This is the chassis of a small mechanical position counter that rides on a lead screw. Origin: screw axis at the mounting face; x inward, toward the clamp, z up.

- Behind it: a clamp housing with outline 32 × 45 mm, top at z = 30, and an upright slot about 6.2 mm wide at y = 0 round z = 22. This slot must stop the counter turning with the screw.
- Hollow drive shaft: steel, 13.8 mm, turning on the axis at up to 100 rpm.
- Lay axle: 2.5 mm, at x = -8.4, z = 11.3.
- Wheel axle: 2.5 mm with a 0.5 mm flat facing down at its +y end, at x = -16.3, z = 19.3. It must not turn, and it arrives from the front with its wheels already on.
- Wheels: y = -12.9 to 10.5.
- Cover: ABS, same outline, 1.5 mm wall, starts at x = -3 and is cemented on. Two ribs inside it keep the wheel axle from moving out forward, and its side walls keep both axles in endwise.

Allow 0.1 Nm of drag. Dusty, dry. 2,000 a year.

The wheels come as a finished pack, so the wheel axle needs open slots, while the lay axle can be pushed through plain holes. Two cheeks, 1.4 mm thick and 19 mm long, carry both axles and keep the wheels in place endwise.

One slot is 2.6 mm wide. The other is 2.1 mm and fits the axle's flat, which measures 2.0 mm across, so the axle cannot turn.

The frame is moulded in ABS, which cements well to a cover. Its back is 1.5 mm thick, and a 1.2 mm lip stands inside the cover to take the cement. The cheeks taper by 0.5° for release. Their spacing is set so that the play is right at the lay axle.

A 14 mm bore, 3 mm long, carries the hollow shaft. A 6 mm peg, 5 mm long, enters the clamp's slot. At 22 mm from the axis, 0.1 Nm puts 4.5 N on it. The peg is hollow and stands on a thicker pad.

The model, in build123d:

```python
"""Counter frame."""

from math import cos, radians, sqrt, tan
from build123d import *

GAP = 0.1
DRAFT = 0.5
CASE_W, CASE_H, CASE_TOP, CASE_R = 32, 45, 30, 3.5
PEG_D, PEG_L, PEG_Z, PAD_D, PAD_T = 6, 5, 22, 12, 2.5
BACK_L, CASE_L, WALL = 3, 27, 1.5
LIP_L, LIP_T, LIP_GAP = 1.5, 1.2, 0.1
CHEEK_L, CHEEK_FROM, CHEEK_TO, CHEEK_T = 19, 7.5, 24, 1.4
NECK_D = 14
MODULE = 0.5
DRIVE_TEETH = 24
CROSS_TEETH = 8
HELIX = 45
LAY_TEETH = 18
TENTHS_TEETH = 27
AXLE_D = 2.5
AXLE_FLAT = 0.5
WHEEL_PITCH = 5
TENTHS_L = 8.4
WHEEL_X, WHEEL_Z, STACK_FROM = -16.3, 19.3, -12.9  # the wheel axle, and the -y end of the wheels
STACK_L = TENTHS_L + 3 * WHEEL_PITCH
LAY_Z = MODULE * (DRIVE_TEETH + CROSS_TEETH) / cos(radians(HELIX)) / 2
LAY_X = WHEEL_X + sqrt((MODULE * (LAY_TEETH + TENTHS_TEETH) / 2) ** 2 - (WHEEL_Z - LAY_Z) ** 2)
UP = (Align.CENTER, Align.CENTER, Align.MIN)


def end_face(x, way):
    """The plane across the screw at x that looks along way (1 or -1); its y is up."""
    return Plane((x, 0, 0), x_dir=(0, way, 0), z_dir=(way, 0, 0))


def case_outline(x, grow=0):
    """The rounded outline of clamp and counter at x, facing outward (-x)."""
    with BuildSketch(end_face(x, -1), mode=Mode.PRIVATE) as outline, Locations((0, CASE_TOP - CASE_H / 2)):
        RectangleRounded(CASE_W + 2 * grow, CASE_H + 2 * grow, CASE_R + grow)
    return outline.sketch


lean = -LAY_X * tan(radians(DRAFT))
inside, seat = -WALL - LIP_GAP, AXLE_D + GAP
with BuildPart() as frame:
    extrude(case_outline(0), BACK_L)
    extrude(case_outline(0, inside), BACK_L + LIP_L)
    extrude(case_outline(-WALL, inside - LIP_T), CASE_L, mode=Mode.SUBTRACT)
    with BuildSketch(end_face(0, -1)), Locations((-STACK_FROM - STACK_L / 2, CHEEK_FROM)):  # cheeks, each side of the wheels
        with GridLocations(STACK_L + 2 * (GAP - lean) + CHEEK_T, 0, 2, 1):
            Rectangle(CHEEK_T, CHEEK_TO - CHEEK_FROM, align=UP[1:])
    extrude(amount=CHEEK_L, taper=DRAFT)
    with BuildSketch(Plane.YZ), Locations((0, PEG_Z)):
        Circle(PEG_D / 2)
    extrude(amount=PEG_L, taper=DRAFT)
    with BuildSketch(end_face(0, -1)), Locations((0, PEG_Z)):
        Circle(PAD_D / 2)
    extrude(amount=PAD_T, taper=DRAFT)
    with BuildSketch(end_face(0, -1)):  # bearing for the hollow shaft
        Circle(NECK_D / 2 + WALL)
    extrude(amount=BACK_L, taper=DRAFT)
    with Locations(end_face(PEG_L, 1)):
        Hole(NECK_D / 2)
        with Locations((0, PEG_Z)):
            Hole(PEG_D / 2 - LIP_T, PEG_L)
    with Locations(Plane.XZ), Locations((LAY_X, LAY_Z)):
        Hole(seat / 2)
    for way, flat in (1, 0), (-1, AXLE_FLAT):  # open slots for the wheel axle; the narrower one holds its flat
        with BuildSketch(Plane.XZ):
            SlotCenterPoint((-CHEEK_L, WHEEL_Z), (WHEEL_X, WHEEL_Z), seat)
            Rectangle(2 * CASE_L, WHEEL_Z - seat / 2 + flat, align=UP[1:], mode=Mode.SUBTRACT)
        extrude(amount=way * CASE_W, mode=Mode.SUBTRACT)

result = frame.part
```
